Design the roof of a 105 g folding quadcopter; it also holds four arm hinges from above. Datum: centre line, nose toward −y, ground z = 0. Mirror every x.

- Lower shell: rim at z 27.5, but 15.6 aft of y 31.5. Holes of 1.6 mm at (21, −43), (15.8, −13), (15.7, 23), (17.2, 51.2). Pins 2.2 mm thick, 5.5 high, at (15.1, 14).
- Arm journals, 5.8 mm across, 2.2 high, start at (20.5, −27.5, 35.9) and (18.5, 41.5, 14.8). Two 0.8 mm leads leave each. Moment 33 N mm.
- Front arms open 35° forward and fold 124° aft. Open, each stops on its flank, which runs from (16.8, −30.2) to (25.1, −42.6).
- Arm drums, radius 5, carry lobes to radius 5.9 from z 29.1 and 8.0. Arms must click open.
- Nose bar: top at z 33.6, ahead of y −50.5; 1.8 mm hole at (8, −55.5).
- Button: 9.4 mm, at y −26.4; its 11 mm flange, top at z 43.0, stays under the roof.
- Tail lamp: 3 mm, z 27.
- Camera: stop it level, at (0, −44.4), z 28.8 to 30.7.
- Battery: 21 mm wide, top at z 15.4; slides in from the tail.
- Status lamp: under the centre line; let it show between y −10.2 and 0.7.

200,000 a year.

One ABS injection moulding does all of this, with a 1.2 mm roof, 1.1 mm flanks and everything drawn downward. Only the tail lamp's hole needs a side pin.

The hinge sockets are 8 mm posts bored about 5.92 mm, a close fit that limits the arms' tilt. Ribs tie them to the walls, and a 2.2 mm slot in each lets the leads out.

For the click, a finger 7 mm wide hangs from the roof beside each drum. It is 1 mm thick at the tip and thickens toward the root: its face to the drum leans 2.5° and its back 0.55°. At the open stop the lobe keeps it bent 0.3 mm, which presses the arm on its stop; passing the lobe bends it 0.55 mm more. One edge of each front window is the open arm's stop, and a wall behind it ties it to the roof, ending just under 2 mm short of the hinge's socket.

Screws form their thread in 3.2 mm bosses. Two sockets take the lower shell's pins, and a T-shaped rib stops the camera.

The part in CadQuery (millimetres):

```python
"""Upper shell."""

import math
import cadquery as cq

WALL = 1.0
DRAFT = 1.0
RIB = 1.0
PLAY = 0.2  # between moulded pieces that run or slide
STOP_GAP = 0.04
LEAD_IN = 0.5  # chamfer where two pieces must find each other
PILOT = 1.1
BOSS = 3.2
ROOF, FLANK = 1.2, 1.1
CROWN_R = 52
SPINE = [(-66, 33.8), (-51, 41.4), (-36, 45.5), (-21, 46.5), (-4, 45.9), (16, 43.1), (38, 38.3), (60, 34.6)]  # y, z
EDGE_R = 0.9
SEAM, SEAM_NOSE, SEAM_REAR = 27.5, 33.6, 15.6
NOSE_Y, STEP_Y, TAIL_Y = -50.5, 31.5, 57.5
HULL = [(0, -61.2), (14.3, -60.4), (24.1, -50.7), (25.6, -24.3), (18.3, -19.5), (17.8, 37), (10, 41)]
TAIL = [(16.2, 33), (13.7, TAIL_Y)]
TAIL_LEAN, TAIL_END_LEAN, TAIL_STEP = 15, 4, 0.5
LUG = [(17, 32.6), (23.6, 36.5), (23.6, 50.5), (19.5, 54.6)]
LUG_TOP, LUG_SLOPE = 20.6, 14
HUMP_SEAM = [(18.6, -19.6), (13.1, -36.3)]
GROOVE_W, GROOVE_DEPTH = 0.6, 0.25
ARROW_Y, ARROW_PITCH, ARROW_W, ARROW_L = -10.2, 4, 3.3, 2.9
SHELL_SCREWS = [(21, -43), (15.8, -13), (15.7, 23)]  # the first two back the front arms' stops
LUG_SCREW = (17.2, 51.2)
TAIL_LAMP_Z = 27
DOWEL, DOWEL_D, DOWEL_H = (15.1, 14), 2.2, 5.5  # two taper pins enter first and hold the shells together until they are screwed
RAIL_X, RAIL_Y = 8.6, 29  # two rails roof the battery's bay, back to its mouth in the tail
BUTTON_Y = -26.4
BUTTON_D = 9.4
COLLAR_Z = 43.6
BAR_WALL = 1.1
BAR_PEG = (8, -55.5)
LAMP_D = 3
LAMP_FLANGE = 3.8
LAMP_L = 5.2
DECK = 1.2
CAMERA = (0, -45.5, 15.3)
FIN_R = 15.45
FIN_T = 2.2
ARM_OFFSET = 3.5
FRONT = dict(hinge=(20.5, -27.5), sweep=-35, fold=123.6, relief=1, z=26.6, rise=0, hand=1, exit=232)
REAR = dict(hinge=(18.5, 41.5), sweep=22, fold=-107, relief=0, z=1, rise=4.5, hand=-1, exit=252)
ROOT_HALF = 6.2
NECK_L = 12.5
NECK_LOW = 1.5
NECK_HIGH = 9.3
JOURNAL_D = 5.8
SOCKET_D = 8
HINGE_BORE = JOURNAL_D + 0.12  # a close fit, so that the rotor doesn't tilt under thrust
LEAD_SLOT = 2.2  # in the upper bearing, toward "exit": to one side of the arm's line, along which the journal presses
FINGER_W, FINGER_T, FINGER_TAPER, FINGER_TIP = 7, 1, 2.5, 0.4  # thickness at the tip, degrees by which its face to the drum leans, height of the tip over the drum's foot
RIDGE_R, RIDGE_H, RIDGE_LAND = 5.05, 0.7, 0.4  # the V on the finger, as moulded
DETENT_PRELOAD = 0.3
DETENT = 0.55
DETENT_HOLD = 50
CASE_W = 21


def tan(degrees):
    return math.tan(math.radians(degrees))


def whole(half):
    """A half outline with its mirror image, anticlockwise."""
    return [*half, *((-x, y) for x, y in reversed(half) if x)]


def both_sides(*spots):
    return [(side * x, *rest) for x, *rest in spots for side in (1, -1)]


def rectangle(x0, x1, y0, y1):
    return [(x0, y0), (x1, y0), (x1, y1), (x0, y1)]


def inset(outline, by):
    """The outline with each side moved inward by its own distance."""
    sides = list(zip(outline, outline[1:] + outline[:1]))
    turn = math.copysign(1, sum(a[0] * b[1] - b[0] * a[1] for a, b in sides))
    lines = []
    for (a, b), step in zip(sides, by):
        nx, ny = turn * (a[1] - b[1]) / math.dist(a, b), turn * (b[0] - a[0]) / math.dist(a, b)
        lines.append((nx, ny, nx * a[0] + ny * a[1] + step))
    return [((c * e - b * f) / (a * e - b * d), (a * f - c * d) / (a * e - b * d)) for (a, b, c), (d, e, f) in zip(lines[-1:] + lines[:-1], lines)]


def drafted(outline, z0, z1, lean=DRAFT, by=0, at=None):
    """A prism that narrows from z0 toward z1. It has the outline, moved in by `by`, at height `at` (z0 if left out)."""
    leans = lean if isinstance(lean, list) else [lean] * len(outline)
    way, at = math.copysign(1, z1 - z0), z0 if at is None else at
    rims = [[cq.Vector(x, y, z) for x, y in inset(outline, [by + way * (z - at) * tan(a) for a in leans])] for z in (z0, z1)]
    sides = [[rims[0][k - 1], rims[0][k], rims[1][k], rims[1][k - 1]] for k in range(len(outline))]
    faces = [cq.Face.makeFromWires(cq.Wire.makePolygon(corners, close=True)) for corners in rims + sides]
    return cq.Workplane(obj=cq.Solid.makeSolid(cq.Shell.makeShell(faces)))


def post(x, y, z0, z1, d, lean=DRAFT):
    """A round boss or cored hole, d across at z0, that narrows toward z1."""
    seat, length = cq.Plane((x, y, z0), (0.6, 0.8, 0), (0, 0, z1 - z0)), abs(z1 - z0)
    cone = cq.Solid.makeCone(d / 2, d / 2 - length * tan(lean), length)
    return cq.Workplane(obj=cone.moved(cq.Location(seat)))


def funnel(x, y, z, d, way, size=LEAD_IN):
    """The lead-in at the mouth, at z, of a bore that runs up (way 1) or down (-1)."""
    return post(x, y, z - way * 0.05, z + way * (size + 0.1), d + 2 * (size + 0.05), 45)


def pointed(x, y, z0, z1, d, size=LEAD_IN):
    """A pin, d across at z0, with a lead-in at z1."""
    return post(x, y, z0, z1, d, 0.55).faces(">Z" if z1 > z0 else "<Z").edges().chamfer(size)


def across_x(profile, x0=-60, x1=60):
    """A side profile (y, z), drawn through from x0 to x1."""
    return cq.Workplane("YZ", origin=(x0, 0, 0)).polyline(profile).close().extrude(x1 - x0)


def across_y(profile):
    """A profile (x, z), drawn through from front to back."""
    return cq.Workplane("XZ").polyline(profile).close().extrude(60, both=True)


def neck_levels(arm):
    return arm["z"] + arm["rise"] + NECK_LOW, arm["z"] + arm["rise"] + NECK_HIGH


def under_roof(down=0):
    """All that lies under the crowned roof, lowered by `down`."""
    half = 30
    drop = CROWN_R - math.sqrt(CROWN_R ** 2 - half ** 2)
    sections = []
    for y, z in SPINE:
        section = (
            cq.Workplane("XZ", origin=(0, y, 0))
            .moveTo(-half, z - down - drop)
            .threePointArc((0, z - down), (half, z - down - drop))
            .lineTo(half, -5)
            .lineTo(-half, -5)
            .close()
        )
        sections.append(section.val())
    return cq.Workplane(obj=cq.Solid.makeLoft(sections))


def hull(by=0):
    """The upper shell's outer body, moved in by `by`: shoulders and hump, tail, and the lugs of the rear hinges."""
    low = SEAM_REAR - 3 - by
    lug_x = LUG[1][0]
    walls = [
        (drafted(whole(HULL), low, 50, by=by * FLANK, at=SEAM), 0),
        (drafted(whole(TAIL), low, 41, [TAIL_LEAN, TAIL_END_LEAN, TAIL_LEAN, DRAFT], by * FLANK, SEAM_REAR), TAIL_STEP),
    ]
    body = cq.Workplane()
    for prism, step in walls:
        roofed = prism.intersect(under_roof(by * ROOF + step))
        if not by:
            roofed = roofed.faces("%BSPLINE").edges().fillet(EDGE_R)
        body = body.union(roofed)
    eaves = LUG_TOP - by * FLANK
    gable = across_y(whole([(lug_x + 2, 0), (lug_x + 2, eaves - 2 * tan(LUG_SLOPE)), (0, eaves + lug_x * tan(LUG_SLOPE))]))
    return body.union(drafted(whole(LUG), low, 30, by=by * FLANK, at=SEAM_REAR).intersect(gable))


def below_seam():
    """What lies under the upper shell's rim: it steps up over the nose bar and down to the rear hinges."""
    return across_x([(-120, -40), (120, -40), (120, SEAM_REAR), (STEP_Y + 0.6, SEAM_REAR), (STEP_Y, SEAM), (NOSE_Y + 0.2, SEAM), (NOSE_Y - 0.1, SEAM_NOSE), (-120, SEAM_NOSE)])


def root_flank():
    """The outer flank of an arm's root, from the drum to the beam, about the hinge."""
    return (-1.5, -4.3), (NECK_L - 0.1, -ARM_OFFSET - ROOT_HALF)


def about_hinge(arm, point, angle):
    """A point of a left arm's root, with the arm at that angle."""
    x, y = point[0], arm["hand"] * point[1]
    c, s = math.cos(math.radians(angle)), math.sin(math.radians(angle))
    return arm["hinge"][0] + x * c - y * s, arm["hinge"][1] + x * s + y * c


def hinge_window(arm, z0, z1, at):
    """The room that a left arm's root sweeps. Its jambs are the stops, but a folded front arm lies on the hump with its pod first."""
    heel, corner = root_flank()
    beyond = [h + 1.3 * (c - h) for h, c in zip(heel, corner)]
    inner, shut = ROOT_HALF - ARM_OFFSET, arm["sweep"] + arm["fold"] + arm["relief"]
    spots = [(heel, arm["sweep"]), (beyond, arm["sweep"]), ((22, 0), (arm["sweep"] + shut) / 2), ((17, inner), shut), ((0, inner), shut)]
    outline = [about_hinge(arm, point, angle) for point, angle in spots]
    drum_room = post(*arm["hinge"], z0, z1, 2 * (RIDGE_R + DETENT_PRELOAD + DETENT) + 0.9)
    return drafted(outline, z0, z1, by=-STOP_GAP, at=at).union(drum_room)


def front_window():
    return hinge_window(FRONT, SEAM - 1, neck_levels(FRONT)[1] + 0.3, FRONT["z"])


def front_jambs():
    """A wall behind the open arm's flank ties its stop to the roof beside the hinge, and a pad backs the hump where the folded arm lies"""
    heel, corner = root_flank()
    near, far = ([h + part * (c - h) for h, c in zip(heel, corner)] for part in (0.28, 1))
    outline = [about_hinge(FRONT, (s, w + by), FRONT["sweep"]) for (s, w), by in ((near, 0.3), (far, 0.3), (far, -1.3), (near, -1.3))]
    (x, y), (_, boss_y) = HULL[4], SHELL_SCREWS[1]
    return [drafted(plan, SEAM + 0.1, 48, -0.55).cut(front_window()) for plan in (outline, rectangle(x - 1.7, x - 0.6, y - 1.5, boss_y + 3))]


def finger(arm):
    """The springy finger that a lobe of the arm's drum clicks past. It thickens toward the roof, where its ridge runs out."""
    (x, y), tip = arm["hinge"], neck_levels(arm)[0] + FINGER_TIP
    face, flank = RIDGE_R + RIDGE_H, RIDGE_LAND / 2 + RIDGE_H / tan(DETENT_HOLD)
    spring = drafted(rectangle(x - face - FINGER_T, x - face, y - FINGER_W / 2, y + FINGER_W / 2), 48, tip, [0.55, FINGER_TAPER, 0.55, 0.55], at=tip)
    ridge = drafted([(x - RIDGE_R, y - RIDGE_LAND / 2), (x - RIDGE_R, y + RIDGE_LAND / 2), (x - face, y + flank), (x - face, y - flank)], 48, tip, 0.55, at=tip)
    lead_in = across_y([(x - RIDGE_R + 0.2, tip + LEAD_IN + 0.2), (x - RIDGE_R + 0.2, tip - 0.1), (x - RIDGE_R - LEAD_IN - 0.1, tip - 0.1)])
    return spring.union(ridge).cut(lead_in)


def hinge_socket(arm):
    """The upper bearing of a hinge, tied to the shell's walls, with a flared slot for the motor leads."""
    (x, y), z = arm["hinge"], neck_levels(arm)[1] + PLAY
    slot = across_x(whole([(LEAD_SLOT / 2 + LEAD_IN + 1, z - 1), (LEAD_SLOT / 2, z + LEAD_IN), (LEAD_SLOT / 2 - 0.25, 49)]), 0, 6)
    socket = post(x, y, z, 48, SOCKET_D, -0.55)
    for turn in (0, 57) if arm is FRONT else (0,):
        tie = drafted(rectangle(0, 7, -2.6, 2.6), z + 0.2, 48, -DRAFT)
        socket = socket.union(tie.rotate((0, 0, 0), (0, 0, 1), turn).translate((x, y, 0)))
    return (
        socket.cut(post(x, y, z - 1, 49, HINGE_BORE + 0.04, 0.55))
        .cut(funnel(x, y, z, HINGE_BORE, 1, 0.4))
        .cut(slot.rotate((0, 0, 0), (0, 0, 1), arm["exit"]).translate((x, y, 0)))
    )


def tail_lamp_y():
    """The rib that the lamp's flange lies on; its dome is flush with the tail."""
    return TAIL_Y - (TAIL_LAMP_Z - SEAM_REAR) * tan(TAIL_END_LEAN) - (LAMP_L - 1)


def tail_lamp_hole(out=6):
    return cq.Workplane("XZ", origin=(0, tail_lamp_y() - 0.3, TAIL_LAMP_Z)).circle(LAMP_D / 2 + 0.03).extrude(-(out + 0.3))


def mouth_roof():
    """The lead-in on the tail's rim, over the battery."""
    half = CASE_W / 2 + PLAY + LEAD_IN
    return across_x([(TAIL_Y - 0.9, SEAM_REAR - 0.1), (TAIL_Y - 0.05, SEAM_REAR + LEAD_IN), (120, SEAM_REAR + LEAD_IN), (120, SEAM_REAR - 0.1)], -half, half)


inside = cq.Workplane()
for x, y in SHELL_SCREWS:
    inside = inside.union(post(x, y, SEAM, 48, BOSS, -0.55))
    inside = inside.union(drafted(rectangle(x, x + 6, y - 1.3, y + 1.3), SEAM + 0.1, 48, -0.55))
for jamb in front_jambs():
    inside = inside.union(jamb)
inside = (
    inside.union(post(*LUG_SCREW, SEAM_REAR, 30, BOSS, -0.55))
    .union(pointed(*BAR_PEG, 44, SEAM_NOSE - BAR_WALL - 0.4, 1.8, 0.4))
    .union(post(*DOWEL, SEAM + 0.1, 48, DOWEL_D + 2 * RIB, -0.55))
    .union(drafted(rectangle(DOWEL[0], DOWEL[0] + 6, DOWEL[1] - 1.6, DOWEL[1] + 1.6), SEAM + 0.2, 48, -0.55))
    .union(drafted(rectangle(RAIL_X - FLANK / 2, RAIL_X + FLANK / 2, RAIL_Y, TAIL_Y), SEAM_REAR, 48, -0.55))
)
for arm in (FRONT, REAR):
    inside = inside.union(hinge_socket(arm)).union(finger(arm))
inside = inside.mirror("YZ", union=True)
face = CAMERA[1] + FIN_T / 2 + STOP_GAP  # a T-shaped rib stops the camera when it is level
inside = (
    inside.union(drafted(whole([(2.5, face), (2.5, face + RIB), (RIB / 2, face + RIB), (RIB / 2, face + 4.5)]), CAMERA[2] + FIN_R - 2, 48, -0.55))
    .union(drafted(rectangle(-3, 3, tail_lamp_y(), tail_lamp_y() + DECK), TAIL_LAMP_Z - 3, 48, -0.55, at=TAIL_LAMP_Z + LAMP_FLANGE / 2))
    .union(post(0, BUTTON_Y, COLLAR_Z, 48, BUTTON_D + 2.4, -DRAFT))
    .intersect(hull(WALL / 2).union(drafted(rectangle(-20, 20, STEP_Y, TAIL_Y - 5), SEAM_REAR - 1, 0)))
)

line = [*whole(HUMP_SEAM), (-HUMP_SEAM[0][0], -10), (HUMP_SEAM[0][0], -10)]
seams = (
    drafted(line, 35, 50, 0, -GROOVE_W / 2)
    .cut(drafted(line, 34, 51, 0, GROOVE_W / 2))
    .cut(drafted(rectangle(-30, 30, HUMP_SEAM[0][1] - 0.3, 0), 33, 52, 0))
    .cut(under_roof(GROOVE_DEPTH))
)

shell = (
    hull()
    .cut(hull(WALL))
    .cut(below_seam())
    .cut(front_window().mirror("YZ", union=True))
    .union(inside)
    .cut(seams)
    .cut(post(0, BUTTON_Y, COLLAR_Z - 1, 48, BUTTON_D + 0.4, 0.55))
    .cut(funnel(0, BUTTON_Y, COLLAR_Z, BUTTON_D + 0.4, 1, 0.3))
    .cut(mouth_roof())
)
for x, y in both_sides(DOWEL):
    shell = shell.cut(post(x, y, SEAM, SEAM + 2 * DOWEL_H + 1, DOWEL_D - 0.03, 0.55))
    shell = shell.cut(funnel(x, y, SEAM + 0.1, DOWEL_D, 1, 0.4))
# three arrow windows over the status lamp
arrow = (
    cq.Workplane("XY", origin=(0, 0, 42))
    .polyline([(-ARROW_W / 2, 0), (ARROW_W / 2, 0), (0.3, ARROW_L), (-0.3, ARROW_L)])
    .close()
    .extrude(6)
)
for k in range(3):
    shell = shell.cut(arrow.translate((0, ARROW_Y + k * ARROW_PITCH, 0)))
for x, y in both_sides(*SHELL_SCREWS):
    shell = shell.cut(post(x, y, SEAM - 0.1, SEAM + 5.5, PILOT + 0.05, 0.55))
for x, y in both_sides(LUG_SCREW):
    shell = shell.cut(post(x, y, SEAM_REAR - 0.1, SEAM_REAR + 4.5, PILOT + 0.05, 0.55))
shell = shell.cut(tail_lamp_hole())

result = shell
```
